Background: a drawer hangs by its rim between two runners, each welded across a pair of rack legs. This is one runner, and 300 are needed a year. Datum: the plane that touches the legs, x = 0 at the runner's mid-length, x toward the drawer; the drawer slides on z = 0.

- Legs: tubes 15.875 across at y ±186.
- Drawer rim: 7 high, its edge at x 2.6 when centred. About 2 mm of side play is wanted.
- Below the rim the drawer's side stands at x 16.5.
- Shut, ears on the drawer's front meet the runner's end at y −189.
- The drawer above begins at z 12.5.
- Full and 250 mm open, the drawer presses down with 13 N at the front end and lifts with 4 N behind. It must not tip out.

An open drawer presses down in front and up behind, so the runner is a channel with a leg under the rim and one above it. The gap of 11.5 leaves the 7 mm rim 4.5 of play, and the upper leg holds the drawer's tail down.

The loads are small. A full drawer's 9 N at mid-span gives about 13 MPa, so 0.61 mm steel is enough and keeps twenty runners light. It is laser-cut and folded, which needs no special tool even at 300 a year.

The lower leg is 11 wide. With the drawer pushed fully to the other side, 6.5 mm of it still lies under the rim, and it stays clear of the drawer's wall. The upper leg is only 7, so that it clears the punch at the second fold. The 378 mm length puts the ends where the ears stop. Free corners are rounded to 3 mm.

CAD program (FreeCAD, mm):

```python
"""Drawer rail. A channel, its back on x = 0; the drawer slides on z = 0."""

import FreeCAD as App
import Part
from FreeCAD import Vector

CORNER_R = 3  # free corners of sheet pieces
THIN, THIN_R = 0.61, 0.8  # 24 gauge steel and its bend radius
RAIL_L, RAIL_W, RAIL_GAP = 378, 11, 11.5
RAIL_TOP_W = 7  # the upper leg is narrower, so that it clears the punch


def free_corners(part, t):
    """The short edges through a sheet of thickness t at its free outside corners."""
    return [e for e in part.Edges if abs(e.Length - t) < 1e-3]


def bend_edges(part, x):
    """The edges along the whole rail at the given x."""
    return [e for e in part.Edges if abs(e.Length - RAIL_L) < 1e-3 and abs(e.CenterOfMass.x - x) < 1e-3]


RAIL_SECTION = [
    (0, -THIN),
    (RAIL_W, -THIN),
    (RAIL_W, 0),
    (THIN, 0),
    (THIN, RAIL_GAP),
    (RAIL_TOP_W, RAIL_GAP),
    (RAIL_TOP_W, RAIL_GAP + THIN),
    (0, RAIL_GAP + THIN),
]

points = [Vector(x, -RAIL_L / 2, z) for x, z in RAIL_SECTION]
section = Part.Face(Part.makePolygon(points + points[:1]))
rail = section.extrude(Vector(0, RAIL_L, 0))

# bends, inside and outside
rail = rail.makeFillet(THIN_R, bend_edges(rail, THIN))
rail = rail.makeFillet(THIN_R + THIN, bend_edges(rail, 0))

rail = rail.makeFillet(CORNER_R, free_corners(rail, THIN))

result = rail
Part.show(result)
```
